We need a piece that fixes the bottom of a robot's mast to the beam it stands on. The mast is an open channel, 32 mm square outside, with 2 mm walls and 2 mm inside corner radii. The piece must sit inside it.

Take the outer lower edge of the mast's web as datum. The web has an 8 mm hole 16 mm up, ringed by 3.7 mm holes on a 16 mm circle. The beam's top has the same pattern, centred 16 mm in from the datum, under the mast's middle. Screws are 6-32, 3.5 mm across.

Braces higher up, and plates on the mast's front and back, hold it upright. At worst they leave this joint 18 N sideways and 70 N of lift. Downward load passes straight from mast to beam. Pupils take the joint apart often. Twenty a year.

Two faces at right angles, both with the same hole pattern, call for a simple angle. It is laser cut from 2 mm 5052-H32, folded once, tumbled and anodised.

Each leg reaches 30 mm from the datum, 6 mm past its outermost holes. The width is 23.6 mm. The flat between the channel's inside radii is 24 mm, so the angle lies against the web without riding up on the corners.

Each leg has an 8 mm hole and four small ones on the diagonals, of which two take screws. The small holes are 4.2 mm for a 3.5 mm screw. That play absorbs the scatter of the fold, so the mast can be set square before tightening.

In lift, 70 N acts about 7.3 mm from the nearest screw. Through the holes the section modulus is (23.6 − 2 × 4.2) × 2²/6 = 10.1 mm³, so that is 51 MPa, well within this alloy. The free corners are rounded to 3 mm.

The model, in build123d:

```python
"""Mast foot."""

from math import cos, radians, sin
from build123d import *

CHANNEL = 32
HALF = CHANNEL / 2
WALL = 2
BEND_R = 2
CORNER_R = 3
BIG_HOLE = 8
SMALL_HOLE = 3.7
RING_R = 8
FOOT_WIDTH, FOOT_LEG, FOOT_HOLE = 23.6, 30, 4.2  # the wide holes take up the scatter of the bend
UP = (0, 0, 1)


def ring(x=0, y=0, count=8, start=0, radius=RING_R):
    """Centres of the holes round a large one."""
    turns = [radians(start + 360 * k / count) for k in range(count)]
    return [(x + radius * cos(t), y + radius * sin(t)) for t in turns]


def holes(plane, big, small, small_d=SMALL_HOLE):
    with BuildSketch(plane) as pattern:
        for centres, d in ((big, BIG_HOLE), (small, small_d)):
            if centres:
                with Locations(*centres):
                    Circle(d / 2)
    return pattern.sketch


def bent(plane, *corners):
    """Section of a sheet whose middle plane turns at the corners."""
    with BuildSketch(plane) as section:
        with BuildLine():
            FilletPolyline(*corners, radius=BEND_R + WALL / 2)
        trace(line_width=WALL)
    return section.sketch


def thin_edges(part, direction):
    """The edges through the sheet that lie farthest along a direction."""
    edges = part.edges().filter_by(GeomType.LINE).filter_by(lambda e: abs(e.length - WALL) < 1e-4)
    return edges.group_by(Axis((0, 0, 0), direction), tol_digits=3)[-1]


lean = 0

s, c, middle = sin(lean), cos(lean), 1.5 * WALL
corner = ((middle - WALL / 2 * s) / c, WALL / 2)
top = (middle * c - FOOT_LEG * s, middle * s + FOOT_LEG * c)
upright = Plane((WALL * c, 0, WALL * s), (-s, 0, c), (c, 0, s))
with BuildPart() as piece:
    extrude(bent(Plane.XZ, top, corner, (FOOT_LEG, WALL / 2)), FOOT_WIDTH / 2, both=True)
    fillet(thin_edges(piece.part, (1, 0, 0)) + thin_edges(piece.part, UP), CORNER_R)
    for face in (Plane.XY, upright):
        extrude(holes(face, [(HALF, 0)], ring(HALF, 0, 4, 45), FOOT_HOLE), WALL, mode=Mode.SUBTRACT)

result = piece.part
```
